Between neighbouring 480 V transformer coils, 440 mm high and, taps and bands apart, 408.6 mm deep, an insulating barrier is lowered into a 9 mm space and packed on both faces along four upright lines, each pressed with up to 18 kN in a short circuit. From the centre of the core window, the yokes with their liners reach 78 mm to front and rear and begin 240 mm above and below, while the clamps outside them begin at 260 mm; the barrier must not hold any of these apart. It also supports a 13.3 mm cable, with lugs already on both ends, that crosses 265 mm forward and 210 mm up, is laid in from above, and is held by a grommet made for a 25 mm hole in 3 mm board; the 220 °C insulation system applies, and 800 barriers are needed a year.

The board separates two phases, passes bracing force from coil to coil, and holds a cable, all in one flat piece. It is routed from 3 mm GPO-3 laminate, which fits the grommet and leaves 3 mm a side for packing. Ordinary GPO-3 does not suit the 220 °C system, so a certified grade is needed.

- **Outline:** 410 mm covers the coils' 408.6 mm. The board is 518 mm high beside the yokes and 478 mm between them, so it clears clamps and yokes by 1 mm and the core joints can close. It still reaches at least 16 mm past each coil end.
- **Notches:** 158 mm wide, 1 mm clear of each liner. Their inner corners are relieved, since a round cutter cannot leave them square.
- **Nose:** it reaches 90 mm forward of the board. The cable drops through a 15 mm throat into the 25 mm hole. The grommet, pushed home along the cable, is too large to leave by the throat.

The model, in CadQuery:

```python
"""Phase barrier. It stands clear of yokes and clamps, so that the core's joints close and the clamps press on the coils alone."""

import cadquery as cq

LEG = 110
STACK = 152
WINDOW = 480
CORE_Z = 440
CORE_TOP = CORE_Z + WINDOW + 2 * LEG
CORE_MID = (CORE_Z + CORE_TOP) / 2
LINER = 2
CLAMP_HEIGHT = 90
CLAMP_X = STACK / 2 + LINER
CLAMP_ZS = (CORE_Z, CORE_TOP - CLAMP_HEIGHT)
SHELF_Z = CORE_Z + CLAMP_HEIGHT
CLAMP_GAP = CLAMP_ZS[1] - SHELF_Z
BARRIER_LENGTH, BARRIER_THICK, BARRIER_CORNER, BARRIER_PLAY = 410, 3, 5, 1
NOSE_LENGTH, NOSE_HEIGHT, ROUTED_RADIUS = 90, 60, 3
GROMMET_HOLE = 25
NOSE_THROAT = 15  # the jumper drops through it into the hole; its grommet cannot pass
CROSS_X, CROSS_Z = 265, 1000  # the long jumper, the 13.3 mm cable, runs through both phase barriers, 1000 above the floor

notch, height, waist = 2 * (CLAMP_X + BARRIER_PLAY), CLAMP_GAP - 2 * BARRIER_PLAY, WINDOW - 2 * BARRIER_PLAY
eye = (CROSS_X, CROSS_Z - CORE_MID)

result = (
    cq.Workplane("XZ")
    .rect(BARRIER_LENGTH, height)
    .extrude(BARRIER_THICK / 2, both=True)
    # a nose braces the long jumper, which is laid in from above
    .pushPoints([(BARRIER_LENGTH / 2, CROSS_Z - CORE_MID)])
    .rect(2 * NOSE_LENGTH, NOSE_HEIGHT)
    .extrude(BARRIER_THICK / 2, both=True)
    .pushPoints([eye])
    .rect(NOSE_THROAT, NOSE_HEIGHT, centered=(True, False))
    .cutBlind(BARRIER_THICK, both=True)
    .edges("|Y")
    .fillet(BARRIER_CORNER)
    .pushPoints([eye])
    .circle(GROMMET_HOLE / 2)
    .cutBlind(BARRIER_THICK, both=True)
    # notched over both yokes, with relieved corners
    .pushPoints([(0, -height / 2), (0, height / 2)])
    .rect(notch, height - waist)
    .cutBlind(BARRIER_THICK, both=True)
    .rarray(notch - 2 * ROUTED_RADIUS, waist, 2, 2)
    .circle(ROUTED_RADIUS)
    .cutBlind(BARRIER_THICK, both=True)
)
```
